A drone's folding arm needs a pin that catches it by itself when it swings open, and that a finger pulls down to free it. Heights are below the arm's axis.

- The arm's tongue, 14 mm thick and centred on the axis, slides across the pin's line. It has a 6.3 mm hole, and its leading edge is chamfered by 3 mm.
- The hinge block has a 6 mm hole, widened to 10 mm from 10 mm down to its underside.
- A closing plate lies below, its top at 26.9 mm, 1.9 mm thick, with a 4.5 mm hole.
- A coil spring, 8.6 mm outside and 7.2 inside, stands on that plate and pushes the pin up.
- A knob with an M4 thread goes on underneath.

If the arm's other lock is forgotten, the pin takes 115 N sideways. Rain and dust get in. 1,200 a year.

Everything here is round about one axis, so the pin is turned from bar. Stainless 303 cuts well and stands the rain.

The nose is 5.9 mm thick and reaches up to 3 mm below the axis, 4 mm into the tongue. At 115 N its shear is only 4 MPa. Its end is a 45° cone, 1.45 mm high. The tongue's chamfered edge arrives at 4 mm, meets that cone and pushes the pin down without help.

A collar of 9.8 mm stops against the step in the block and takes the spring. Below it a 6 mm stem guides the coil, then steps down to 4 mm at 22.3 mm. That shoulder meets the closing plate after 4.6 mm of pull. The tip is then at 7.6 mm, 0.6 clear of the tongue, and the spring can't be crushed. The 4 mm end passes the plate and carries the knob's thread.

The part in FreeCAD (millimetres):

```python
"""Catch pin."""

import FreeCAD as App
import Part
from FreeCAD import Vector

PLATE = 1.9
BOX = 50
CATCH_SEAT = 10
CATCH_TIP = 3
CATCH_TRAVEL = 4.6

COLLAR_Z, PLATE_UNDER = -CATCH_SEAT - 2, -BOX / 2 - PLATE
KNOB_Z = PLATE_UNDER - PLATE - 2
KNOB_THREAD = 7
CATCH_PIN = [(0, -CATCH_TIP), (1.5, -CATCH_TIP), (2.95, -CATCH_TIP - 1.45), (2.95, -CATCH_SEAT), (4.9, -CATCH_SEAT), (4.9, COLLAR_Z), (3, COLLAR_Z),
             (3, PLATE_UNDER + CATCH_TRAVEL), (2, PLATE_UNDER + CATCH_TRAVEL), (2, KNOB_Z - KNOB_THREAD + 0.5), (1.5, KNOB_Z - KNOB_THREAD), (0, KNOB_Z - KNOB_THREAD)]

profile = Part.Face(Part.makePolygon([Vector(x, 0, z) for x, z in CATCH_PIN + CATCH_PIN[:1]]))

result = profile.revolve(Vector(0, 0, 0), Vector(0, 0, 1), 360)
Part.show(result)
```
